- Carries a turning robot arm, 1.3 t with its load; cables enter behind. 1,000 a year.
- Datum: turning axis, underside z = 0, x forward, mm.
- Stand below: 460 opening; M20 threads at (±290, ±235) and (±235, ±290); 16 mm dowels at (290, −190), (−290, 190).
- Fixed reducer flange above: 400 across, at z 168, twelve M16 on 340. Its case turns above z 176.
- Cable pipe on the axis, 100 outside.
- Connector panel: 280 × 176 at x −380, middle z 122; M6 at y ±126, z 48, 122, 196.
- Overrun stop at z 222, x −384 to −296: M12 at x −366.5, y ±22, ±80, ±108; 12 mm dowels at y ±51. It pushes 100 kN sideways.
- Fork brackets: M16 at y ±314, x ±140, z 62 and 118. Crane: four M20 eye bolts.
- 11.9 kN m about the axis, 20 kN m tilting.
- Two-pin gauge for the axis's zero: 6 mm pins at x 0, one in the base at y −312, z 135, one in the turning part at y −292, z 267.
- Reducer grease drains in front. Scale and spray.

The base joins a square bolt pattern to a round reducer seat and must be hollow for cables. Sand-cast iron gives that in one piece, with a core that leaves through the underside and the panel's window.

A bell runs from the 660 mm square foot, 30 mm thick, to the reducer's seat. Its wall, whose one large opening is the panel's window, carries the drive's 11.9 kN m as torsion. Tilting along a diagonal loads the worst bolt with 20 kN m × 371 / 557,300 mm² = 13 kN, which is little for an M20.

The seat is 24 mm thick with a 4 mm deep pilot and an O-ring groove. Under the reducer a shallow sump collects old grease, and a gallery in a rib leads it to a plug in front. The connector box rises behind to carry the overrun stop. Side boxes with 13 mm walls have ribs behind the fork threads, and corner bosses take the eye bolts. Sole, deck and box top have 3 mm of stock for milling.

The part in build123d (millimetres):

```python
"""Base."""

import math
from collections import namedtuple
from functools import cache
from build123d import *

Holes = namedtuple("Holes", "side level at d depth kind sink", defaults=("drill", None))
Land = namedtuple("Land", "side level at d")  # a round machined face
Flat = namedtuple("Flat", "side level low high")  # a square machined face, from corner to corner
Groove = namedtuple("Groove", "side level at d")  # for the O-ring that goes round this diameter
Rim = namedtuple("Rim", "side level at d")  # the broken outer edge of a round face
Reducer = namedtuple("Reducer", "d flange pilot pilot_length back back_length nose nose_length carrier face bore")
CENTRE = [(0, 0)]


def polar(radius, angle, centre=(0, 0)):
    return centre[0] + radius * math.cos(math.radians(angle)), centre[1] + radius * math.sin(math.radians(angle))


def ring(d, count, start=0, centre=(0, 0)):
    return [polar(d / 2, start + 360 * k / count, centre) for k in range(count)]


def clusters(d, groups, count, step, start):
    return [polar(d / 2, start + 360 * g / groups + step * (k - (count - 1) / 2)) for g in range(groups) for k in range(count)]


def grid(firsts, seconds):
    return [(a, b) for a in firsts for b in seconds]


def zero_hole(side, level, at):
    """For one pin of a two-pin gauge. The other pin enters the turning part above when the axis stands at its zero; by this the encoder is mastered."""
    return Holes(side, level, [at], 6, 8, "ream")


STOCK = 3  # on the machined faces of castings
DRAFT = 1.5
LEAD_IN = 0.5
EDGE_BREAK = 0.5
PITCH = {4: 0.7, 5: 0.8, 6: 1, 8: 1.25, 10: 1.5, 12: 1.75, 16: 2, 20: 2.5, 30: 2}
TAP_DRILL = {4: 3.3, 5: 4.2, 6: 5, 8: 6.8, 10: 8.5, 12: 10.2, 16: 14, 20: 17.5, 30: 28}
BASE_DOWEL = (16, 40)
GROOVE_LAND = 1.2
GROOVE_WIDTH = 3.2
GROOVE_DEPTH = 2
FACE_SEAL = 206  # under the fixed reducer flange
PORT_DRILL = {10: 9, 16: 14.5}
PORT_THREAD = {10: 11, 16: 14}
REDUCERS = {
    "J1": Reducer(560, 30, 450, 11, 430, 13, 470, 79, 400, 87, 137),
    "J2": Reducer(395, 24, 340, 20, 316, 106, 345, 36, 290, 44, 53),
    "J3": Reducer(370, 24, 316, 20, 290, 94, 320, 36, 250, 44, 53),
    "J4": Reducer(224, 54, 170, 8, 164, 10, 200, 57, 176, 63, 67),
    "J5": Reducer(208, 18, 165, 10, 120, 20, 170, 28, 150, 34, 43),
    "J6": Reducer(162, 16, 126, 8, 100, 15, 132, 34, 120, 41, 31),
}
CARRIER_BOLTS = {"J1": ring(340, 12, 15), "J2": clusters(236, 3, 6, 14, 0), "J3": clusters(196, 3, 4, 18, 0), "J4": ring(128, 12, 15), "J5": clusters(116, 3, 3, 26, 0), "J6": ring(100, 12, 15)}
SEALS = {"Pipe seal": (100, 120, 12), "Forearm seal": (60, 75, 8), "J4 tube seal": (40, 50, 5), "J5 tube seal": (20, 30, 5),
         "Quill seal": (38, 62, 7), "Pinion seal": (16, 28, 7), "Yoke seal": (85, 100, 7)}
RISER_TOP_THICK = 27
BASE_BOLTS = grid((-290, 290), (-235, 235)) + grid((-235, 235), (-290, 290))
RISER_DOWELS = Holes("+Z", RISER_TOP_THICK, [(290, -190), (-290, 190)], BASE_DOWEL[0], 18, "ream")
BASE_FOOT, BASE_FOOT_THICK, BASE_WALL = 660, 30, 13
BASE_CEILING, BASE_DECK, BASE_TOP = 144, 165, 172
BASE_CONE = (305, 250)  # radii at the foot and at the deck
BASE_SIDE_BOX, BASE_SIDE_TOP = (380, 630), BASE_DECK - 6
LIFTING_EYES, EYE_BOSS = grid((-294, 294), (-294, 294)), (54, 38)
FORK_THREADS, FORK_RIB = ((-140, 140), (62, 118)), (40, 48)
BASE_BACK, BASE_BACK_WIDTH, BASE_BACK_TOP, BASE_BACK_DEPTH = -380, 300, 222, 85
TURNTABLE_FACE = 255
J1_SEAT = TURNTABLE_FACE - REDUCERS["J1"].face
SUMP_D, SUMP_FLOOR, SUMP_DROP = 196, J1_SEAT - 4, 88  # under the J1 reducer; a gallery in a rib leads from it to a plug in front
DRAIN_FACE, DRAIN_HEIGHT, DRAIN_RIB = 271, 148, 34
BOX_FLOOR_END = -320  # the connector box has a floor where it stands out beyond the foot
PANEL_MIDDLE = 122
PANEL_WINDOWS = [((-112, 52), (112, 184)), ((-128, 60), (128, 108))]
PANEL_SCREWS = grid((-126, 126), (48, PANEL_MIDDLE, 196))
GUIDE = ((BASE_BACK - 4, -216, BASE_BACK_TOP), (-296, 216, 274))
GUIDE_ROW = (-366.5,)
GUIDE_DOWEL = (12, 30)
GUIDE_BOLTS = Holes("+Z", GUIDE[1][2], grid(GUIDE_ROW, (-108, -80, -22, 22, 80, 108)), 13.5, GUIDE[1][2] - BASE_BACK_TOP, sink=(20, 12))
GUIDE_DOWELS = Holes("-Z", BASE_BACK_TOP, grid(GUIDE_ROW, (-51, 51)), GUIDE_DOWEL[0], 17, "ream")
BASE_CUTS = {
    "sole": Flat("-Z", 0, (BASE_BACK - 5, -335), (335, 335)),
    "deck": Land("+Z", BASE_TOP, CENTRE, 440),
    "box": Flat("+Z", BASE_BACK_TOP, (BASE_BACK - 12, -155), (BASE_BACK + BASE_BACK_DEPTH + 5, 155)),
    "pilot": Holes("+Z", BASE_TOP, CENTRE, REDUCERS["J1"].carrier, BASE_TOP - J1_SEAT, "seat"),
    "seal": Groove("+Z", J1_SEAT, CENTRE, FACE_SEAL),
    "sump": Holes("+Z", J1_SEAT, CENTRE, SUMP_D, J1_SEAT - SUMP_FLOOR, "seat"),
    "pipe": Holes("+Z", SUMP_FLOOR, CENTRE, SEALS["Pipe seal"][0], SUMP_FLOOR - BASE_CEILING, "seat"),
    "drop": Holes("+Z", SUMP_FLOOR, [(SUMP_DROP, 0)], 12, SUMP_FLOOR - DRAIN_HEIGHT),
    "grease": Holes("+X", DRAIN_FACE, [(0, DRAIN_HEIGHT)], 16, DRAIN_FACE - SUMP_DROP + 4, "port"),
    "eye seats": Holes("+Z", EYE_BOSS[1], LIFTING_EYES, TAP_DRILL[20], EYE_BOSS[1], sink=(42, 2)),
    "eyes": Holes("+Z", EYE_BOSS[1] - 2, LIFTING_EYES, 20, EYE_BOSS[1] - 2, "tap"),
    **{f"fork {side}": Holes(side, sign * (BASE_SIDE_BOX[1] / 2 - 1), grid(*FORK_THREADS), 16, 28, "tap") for side, sign in (("-Y", -1), ("+Y", 1))},
    "anchors": Holes("+Z", BASE_FOOT_THICK, BASE_BOLTS, 24, BASE_FOOT_THICK, sink=(42, 2)),
    "carrier": Holes("-Z", BASE_CEILING, CARRIER_BOLTS["J1"], 17.5, J1_SEAT - BASE_CEILING, sink=(28, 2)),
    "dowels": Holes("-Z", 0, RISER_DOWELS.at, BASE_DOWEL[0], BASE_FOOT_THICK, "ream"),
    "guide": Holes("+Z", BASE_BACK_TOP, GUIDE_BOLTS.at, 12, 23, "tap"),
    "guide dowels": GUIDE_DOWELS._replace(side="+Z", depth=GUIDE_DOWEL[1] / 2),
    "zero": zero_hole("-Y", -312, (0, 135)),
    "panel": Holes("-X", BASE_BACK, PANEL_SCREWS, 6, 11, "tap"),
}
CUT = Mode.SUBTRACT


def point(axis, level, at=(0, 0)):
    return Vector({"X": (level, *at), "Y": (at[0], level, at[1]), "Z": (*at, level)}[axis[-1]])


def way(side):
    return point(side, -1 if side[0] == "-" else 1)


def plane(axis, level):
    """The sketch plane across an axis; its coordinates are the two other ones, in order."""
    return {"X": Plane.YZ.offset(level), "Y": Plane.XZ.offset(-level), "Z": Plane.XY.offset(level)}[axis[-1]]


def facing(side, level, at=(0, 0)):
    """A place whose z points toward that side."""
    return Location(Plane(point(side, level, at), x_dir=(0, 1, 0) if side[-1] == "X" else (1, 0, 0), z_dir=way(side)))


def mouths(holes):
    return [facing(holes.side, holes.level, at) for at in holes.at]


def outline(corners):
    """A polygon from corners (a, b) or (a, b, radius)."""
    turn = sum(p[0] * q[1] - q[0] * p[1] for p, q in zip(corners, [*corners[1:], corners[0]]))
    with BuildSketch(mode=Mode.PRIVATE) as sketch:
        Polygon(*[c[:2] for c in (corners if turn > 0 else corners[::-1])], align=None)
        for a, b, *radius in corners:
            if radius and radius[0]:
                fillet(sketch.vertices().sort_by_distance((a, b, 0))[0], radius[0])
    return sketch.sketch


def oblong(low, high, radius=0):
    return outline([(low[0], low[1], radius), (high[0], low[1], radius), (high[0], high[1], radius), (low[0], high[1], radius)])


def disc(d, at=(0, 0)):
    with BuildSketch(mode=Mode.PRIVATE) as sketch:
        with Locations(at):
            Circle(d / 2)
    return sketch.sketch


def prism(sketch, axis, start, end, mode=Mode.ADD):
    extrude(plane(axis, start) * sketch, amount=abs(end - start), dir=point(axis, end - start).normalized(), mode=mode)


def drafted(sketch, axis, parting, *ends, edge=0, draft=DRAFT):
    """A cast block that narrows from the parting to each end, where its edge is rounded."""
    blocks = []
    for end in ends:
        with BuildPart(mode=Mode.PRIVATE) as block:
            extrude(sketch, amount=abs(end - parting), taper=draft)
            if edge:
                fillet(block.faces().sort_by(Axis.Z)[-1].edges(), edge)
        upward = (end > parting) != (axis == "Y")
        blocks.append(plane(axis, parting) * (block.part if upward else block.part.mirror(Plane.XY)))
    return blocks[0].fuse(*blocks[1:]) if blocks[1:] else blocks[0]


def spun(corners, axis="Z", at=(0, 0), mode=Mode.ADD):
    """Revolves a half section, given as (radius, level) or (radius, level, corner radius)."""
    across = Vector(0, 1, 0) if axis == "X" else Vector(1, 0, 0)
    section = Plane(point(axis, 0, at), x_dir=across, z_dir=across.cross(way(axis)))
    revolve(section * outline(corners), Axis(point(axis, 0, at), way(axis)), mode=mode)


def pin(d, axis, start, end, at=(0, 0), mode=Mode.ADD):
    prism(disc(d, at), axis, start, end, mode)


def hole_section(holes):
    """Half section of a hole whose mouth is at z = 0. A tapped one is drilled two pitches deeper."""
    r, floor, over = holes.d / 2, -holes.depth, 0.5
    if holes.kind == "tap":
        core = TAP_DRILL[holes.d] / 2
        wall = [(r, over), (r, floor), (core, floor), (core, floor - 2 * PITCH[holes.d])]
    elif holes.kind == "port":
        core, thread = PORT_DRILL[holes.d] / 2, PORT_THREAD[holes.d]
        wall = [(r, STOCK), (r, -thread), (core, -thread), (core, floor - 4)]
    elif holes.kind == "seat":
        wall = [(r + LEAD_IN, 0), (r, -LEAD_IN), (r, floor)]
    elif holes.sink:
        wall = [(holes.sink[0] / 2, 2 * STOCK), (holes.sink[0] / 2, -holes.sink[1]), (r, -holes.sink[1]), (r, floor)]
    else:
        wall = [(r, over), (r, floor)]
    return [(0, wall[0][1]), *wall, (0, wall[-1][1])]


def hole_cutter(holes):
    with BuildPart(mode=Mode.PRIVATE) as cutter:
        spun(hole_section(holes))
    return cutter.part


def groove_radii(d):
    return round(d) / 2 + GROOVE_LAND, round(d) / 2 + GROOVE_LAND + GROOVE_WIDTH


def machine(*cuts):
    """Takes the stock off faces, breaks their edges, and makes grooves and holes."""
    for cut in cuts:
        clear = cut.level + (3 * STOCK if cut.side[0] == "+" else -3 * STOCK)
        if isinstance(cut, Flat):
            prism(oblong(cut.low, cut.high), cut.side, cut.level, clear, CUT)
        elif isinstance(cut, Land):
            pin(cut.d, cut.side, cut.level, clear, cut.at[0], CUT)
        elif isinstance(cut, Rim):
            inner, low = cut.d / 2 - EDGE_BREAK, cut.level - math.copysign(STOCK, clear - cut.level)
            spun([(inner, cut.level), (inner + STOCK, cut.level), (inner + STOCK, low)], cut.side[1], cut.at[0], CUT)
        elif isinstance(cut, Groove):
            (inner, outer), floor = groove_radii(cut.d), cut.level - math.copysign(GROOVE_DEPTH, clear - cut.level)
            spun([(inner, cut.level), (outer, cut.level), (outer, floor), (inner, floor)], cut.side[1], cut.at[0], CUT)
        else:
            cutter = hole_cutter(cut)
            add([mouth * cutter for mouth in mouths(cut)], mode=CUT)


@cache
def base_body():
    """A bell on a square foot, with a fork pad on each side and the connector box behind."""
    foot, (length, width), back = BASE_FOOT / 2, BASE_SIDE_BOX, BASE_BACK - 10
    with BuildPart() as base:
        add(drafted(oblong((-foot, -foot), (foot, foot), 30), "Z", -STOCK, BASE_FOOT_THICK, edge=5))
        spun([(0, 10), (BASE_CONE[0] + 8, 10), (BASE_CONE[1], BASE_DECK, 10), (218, BASE_DECK, 3), (215, BASE_TOP + STOCK), (0, BASE_TOP + STOCK)])
        fillet(base.edges(Select.NEW), 8)
        add(drafted(oblong((-length / 2, -width / 2), (length / 2, width / 2), 22), "Z", 10, BASE_SIDE_TOP, edge=10))
        fillet(base.edges(Select.NEW), 10)
        add(drafted(oblong((back + 30, 8 - BASE_BACK_WIDTH / 2), (-150, BASE_BACK_WIDTH / 2 - 8), 20), "Z", 10, BASE_DECK - 4, edge=10))
        add(drafted(oblong((back, -BASE_BACK_WIDTH / 2), (BASE_BACK + BASE_BACK_DEPTH, BASE_BACK_WIDTH / 2), 14), "Z", -STOCK, BASE_BACK_TOP + STOCK, edge=8, draft=1))
        add(drafted(oblong((DRAIN_FACE - 45, -DRAIN_RIB / 2 - 4), (DRAIN_FACE + 1.5, DRAIN_RIB / 2 + 4), 7), "Z", DRAIN_HEIGHT - 60, BASE_DECK - 1, edge=3))
        add([drafted(disc(EYE_BOSS[0], at), "Z", BASE_FOOT_THICK - 1, EYE_BOSS[1], edge=2, draft=8) for at in LIFTING_EYES])
    return base.part


@cache
def base_room():
    """The hollow, the window of the connector panel, and the flat round it."""
    length, width = BASE_SIDE_BOX
    with BuildPart() as room:
        spun([(0, -STOCK), (BASE_CONE[0] - 5, -STOCK), (BASE_CONE[1] - 6, BASE_CEILING, 12), (47, BASE_CEILING), (44, 220), (0, 220)])
        add(drafted(oblong((BASE_WALL - length / 2, BASE_WALL - width / 2), (length / 2 - BASE_WALL, width / 2 - BASE_WALL), 16), "Z", -STOCK, BASE_CEILING - 2, edge=8))
        add(drafted(oblong((BOX_FLOOR_END, -124), (-160, 124), 16), "Z", -STOCK, BASE_CEILING - 5, edge=8))
        add(drafted(oblong((BASE_BACK + 16, -132), (BASE_BACK + BASE_BACK_DEPTH - BASE_WALL, 132), 16), "Z", BASE_WALL, BASE_BACK_TOP - 34, edge=8))
        for window in PANEL_WINDOWS:
            prism(oblong(*window, 10), "X", BASE_BACK - 5, BASE_BACK + 36)
        add(drafted(oblong((SUMP_DROP - 24, -DRAIN_RIB / 2), (DRAIN_FACE, DRAIN_RIB / 2), 8), "Z", BASE_CEILING + 1, DRAIN_HEIGHT - 16, edge=3, draft=5), mode=CUT)
        for x, y in grid(FORK_THREADS[0], (-width / 2, width / 2)):
            rib = oblong((x - FORK_RIB[0] / 2, y - FORK_RIB[1]), (x + FORK_RIB[0] / 2, y + FORK_RIB[1]), 12)
            add(drafted(rib, "Z", BASE_CEILING + 1, FORK_THREADS[1][0] - 20, edge=6, draft=1), mode=CUT)
        prism(outline([(BASE_BACK, -STOCK), (BASE_BACK, BASE_BACK_TOP + STOCK), (BASE_BACK - 40, BASE_BACK_TOP + STOCK), (BASE_BACK - 48, -STOCK)]), "Y", -BASE_BACK_WIDTH / 2, BASE_BACK_WIDTH / 2)
    return room.part


with BuildPart() as base:
    add(base_body())
    add(base_room(), mode=CUT)
    machine(*BASE_CUTS.values())

result = base.part
```
